Four of these grip the work in a hand-operated lathe chuck, each moved alone along its radial slot, and together they must hold work of 12 to 225 mm outside and bores of 75 to 225 mm. Measured from the chuck's face, the slot is 35 mm wide and 25.4 mm deep, with a rib on each wall from 5 to 14.5 mm down that leaves 26.5 mm between them; the drive is a 1 inch-5 stub Acme left-hand screw with its axis 30 mm down, threaded from 28 to 66.5 mm and from 83.5 to 122 mm from the chuck's axis. The screw can push with 10 kN in daily use and 40 kN when abused, chips and coolant are everywhere, the lathe swings 350 mm, the tips may stand 50 mm above the face, and 2,400 are needed a year.

One shape has to cover the whole range, so the jaw works either way round. Its two risers, the upper 12.7 mm and the lower 12.1 mm high, grip bores with the tall end inwards and large discs with it outwards.

- **Half nut:** cut in the underside and centred on the 86 mm length, so it meshes both ways. It starts 13 mm from each end, which puts the lips under the ribs before the threads meet.
- **Guides:** 34.94 mm wide, 0.06 mm under the slot. The grooves have R1.5 roots, and the 23.2 mm waist keeps those roots clear of the ribs' edges.
- **Ends:** bevelled at 45° to lands of 9 and 11 mm, so that four jaws can close on thin work.
- **Gripping faces:** serrated. The risers are hollow, with a relief groove at the foot and backed-off corners for gripping in bores.

At 2,400 a year a drop forging pays. 20MnCr5, case-hardened and ground, gives hard guides over a tough core. The lip beside the half nut is the weak place at 40 kN.

The part in FreeCAD (millimetres):

```python
"""Jaw: x = 0 is its tall gripping land, not the chuck's axis, and z = 0 is the chuck's face."""

from math import radians, sqrt, tan

import FreeCAD as App
import Part
from FreeCAD import Vector

SLOT_W = 35
RIB_GAP = 26.5
RIB_TOP, RIB_BOTTOM = -5, -14.5
SCREW_Z = -30
LEAD = 5.08
FLANK_ANGLE = 14.5
ROOT_W = 2.1
JAW_L = 86
JAW_PLAY = 0.06
JAW_W = SLOT_W - JAW_PLAY
JAW_TOP, JAW_BOTTOM = 35.4, -25
INNER_LAND, OUTER_LAND = 9, 11
NOSE_L, NOSE_Z = 9, -16
GUIDE_FILLET = 1.5  # roots of the guide grooves, clear of the ribs' edges
WAIST_W = RIB_GAP - 0.3 - 2 * GUIDE_FILLET
GUIDE_TOP, GUIDE_BOTTOM = RIB_TOP + JAW_PLAY / 2, RIB_BOTTOM - JAW_PLAY / 2
LIP_CHAMFER = 0.35
STEP_RISE = 12.7
STEPS = [(22.5, JAW_TOP - STEP_RISE), (54, JAW_TOP - 2 * STEP_RISE)]  # each riser, and the seat at its foot
RISER_R, RISER_W, RISER_CORNER = 65, 29, 0.9
SEAT_L, SEAT_H = 16.5, 0.6
RELIEF_W, RELIEF_R = 4.2, 1.5
TOE_Z = STEPS[-1][1] - SEAT_H
VEE_DEPTH, VEE_LAND = 1.3, 1.4
INNER_VEES, OUTER_VEES, RISER_VEES, RISER_BAND = 12, 6, 2, 9
NUT_MINOR, NUT_MAJOR = 22.4, 25.9  # half nut
NUT_START, NUT_CLEAR_D, NUT_CHAMFER = 13, 26.2, 1.2  # the lips are under the ribs before the threads meet

ORIGIN = Vector(0, 0, 0)
X, Y, Z = Vector(1, 0, 0), Vector(0, 1, 0), Vector(0, 0, 1)


def polygon_face(points):
    """The face inside a closed polygon."""
    return Part.Face(Part.makePolygon(points + points[:1]))


def square_bar(start, along, radius):
    """A square bar standing on edge, with that radius to its corners."""
    up = Vector(0, 0, radius)
    side = Z.cross(along).normalize() * radius
    return polygon_face([start + side, start + up, start - side, start - up]).extrude(along)


def thread_groove(root_r, open_r):
    """One left-hand turn of an Acme groove about z, starting on +x."""
    half = ROOT_W / 2 + abs(open_r - root_r) * tan(radians(FLANK_ANGLE))
    path = Part.makeHelix(LEAD, LEAD, root_r, 0, True)
    profile = Part.makePolygon([Vector(root_r, 0, -ROOT_W / 2), Vector(open_r, 0, -half), Vector(open_r, 0, half),
                                Vector(root_r, 0, ROOT_W / 2), Vector(root_r, 0, -ROOT_W / 2)])
    return Part.Wire(path).makePipeShell([profile], True, True)


def vee_levels(top, bottom, count):
    """Heights of evenly spaced serrations, with a land at both ends."""
    pitch = (top - bottom - VEE_LAND) / count
    return [top - VEE_LAND / 2 - pitch * (k + 0.5) for k in range(count)]


def jaw_outline():
    """The jaw in plan: both ends are bevelled at 45 degrees."""
    flank = JAW_W / 2
    side = [(0, INNER_LAND / 2), (flank - INNER_LAND / 2, flank),
            (JAW_L - flank + OUTER_LAND / 2, flank), (JAW_L, OUTER_LAND / 2)]
    return [(x, -y) for x, y in side] + side[::-1]


def riser_levels(seat):
    """Heights of the serrations in the riser over that seat."""
    top = seat + STEP_RISE - SEAT_H / 2
    return vee_levels(top, top - RISER_BAND, RISER_VEES)


def riser_corner(x, z):
    """The backed-off corner of the riser at x, at height z: its edge on the flank, then on the hollow."""
    return (Vector(x + RISER_CORNER, JAW_W / 2, z),
            Vector(x + RISER_R - sqrt(RISER_R**2 - (RISER_W / 2)**2), RISER_W / 2, z))


def root_relief():
    """The groove along the foot of a riser, flush with its hollow and both corners."""
    edge, corner = riser_corner(0, 0)
    end = edge * 2 - corner
    far_corner, far_end = Vector(corner.x, -corner.y, 0), Vector(end.x, -end.y, 0)
    foot = Part.Wire([
        Part.makeLine(end, corner),
        Part.Arc(corner, ORIGIN, far_corner).toShape(),
        Part.makeLine(far_corner, far_end),
    ])
    across = Z.cross(corner - end).normalize()

    def at(u, v):
        return end + across * u + Z * v

    bend = RELIEF_R * sqrt(0.5)
    profile = Part.Wire([
        Part.Arc(at(0, 0), at(RELIEF_R - bend, -bend), at(RELIEF_R, -RELIEF_R)).toShape(),
        Part.makeLine(at(RELIEF_R, -RELIEF_R), at(RELIEF_W - RELIEF_R, -RELIEF_R)),
        Part.Arc(at(RELIEF_W - RELIEF_R, -RELIEF_R), at(RELIEF_W - RELIEF_R + bend, -bend),
                 at(RELIEF_W, 0)).toShape(),
        Part.makeLine(at(RELIEF_W, 0), at(0, 0)),
    ])
    return foot.makePipeShell([profile], True, False, 2)  # round corners


groove, relief = thread_groove(NUT_MAJOR / 2, NUT_MINOR / 2 - 0.5), root_relief()

jaw = polygon_face([Vector(x, y, JAW_BOTTOM) for x, y in jaw_outline()]).extrude(Z * (JAW_TOP - JAW_BOTTOM))

for x, z in STEPS:
    # Hollow riser with its serrations and raised seat, drawn beyond the axis to keep the seam off the jaw
    axis_x = x + RISER_R
    profile = [(RISER_R, z), (RISER_R - SEAT_L, z), (RISER_R - SEAT_L, z - SEAT_H), (0, z - SEAT_H),
               (0, JAW_TOP), (RISER_R, JAW_TOP)]
    for level in riser_levels(z):
        profile += [(RISER_R, level + VEE_DEPTH), (RISER_R + VEE_DEPTH, level), (RISER_R, level - VEE_DEPTH)]
    hollow = polygon_face([Vector(axis_x + r, 0, h) for r, h in profile]).revolve(Vector(axis_x, 0, 0), Z, 360)
    jaw = jaw.cut(hollow)
    # Its corners are backed off to grip in a bore
    corner = polygon_face([*riser_corner(x, z), Vector(x + RELIEF_W, JAW_W / 2, z)]).extrude(Z * STEP_RISE)
    jaw = jaw.cut(corner).cut(corner.mirror(ORIGIN, Y))
    jaw = jaw.cut(relief.translated(Vector(x, 0, z)))

# Serrated lands, overhanging the foot at both ends
lands = [(0, z) for z in vee_levels(JAW_TOP, NOSE_Z, INNER_VEES)]
lands += [(JAW_L, z) for z in vee_levels(TOE_Z, NOSE_Z, OUTER_VEES)]
cutters = [square_bar(Vector(x, -JAW_W / 2, z), Y * JAW_W, VEE_DEPTH) for x, z in lands]
for x in (0, JAW_L):
    cutters.append(Part.makeBox(2 * NOSE_L, JAW_W, 2 * (NOSE_Z - JAW_BOTTOM),
                                Vector(x - NOSE_L, -JAW_W / 2, 2 * JAW_BOTTOM - NOSE_Z)))
jaw = jaw.cut(cutters)

# Guide grooves
guide = Part.makeBox(JAW_L, JAW_W - WAIST_W, GUIDE_TOP - GUIDE_BOTTOM, Vector(0, WAIST_W / 2, GUIDE_BOTTOM))
roots = [e for e in guide.Edges if e.Length > JAW_L - 0.001 and e.CenterOfMass.y < JAW_W / 2]
guide = guide.makeFillet(GUIDE_FILLET, roots)
jaw = jaw.cut(guide).cut(guide.mirror(ORIGIN, Y))
for y in (-JAW_W / 2, JAW_W / 2):
    for z in (GUIDE_BOTTOM, GUIDE_TOP):
        jaw = jaw.cut(square_bar(Vector(0, y, z), X * JAW_L, LIP_CHAMFER))

# Hollow of the half nut: both ends are cut clear of the screw, and the end teeth chamfered
half = [(0, NUT_CLEAR_D / 2), (NUT_START, NUT_CLEAR_D / 2), (NUT_START + NUT_CHAMFER, NUT_MINOR / 2)]
profile = [(0, 0)] + half + [(JAW_L - x, r) for x, r in half[::-1]] + [(JAW_L, 0)]
bore = polygon_face([Vector(x, r, SCREW_Z) for x, r in profile]).revolve(Vector(0, 0, SCREW_Z), X, 360)
jaw = jaw.cut(bore)

# Thread, with a groove at mid-length so that it meshes either way round
turns = round((JAW_L / 2 - NUT_START) / LEAD)
groove.rotate(ORIGIN, Y, 90)
for k in range(-turns, turns + 1):
    jaw = jaw.cut(groove.translated(Vector(JAW_L / 2 + LEAD * (k - 0.5), 0, SCREW_Z)))

result = jaw.removeSplitter()
Part.show(result)
```
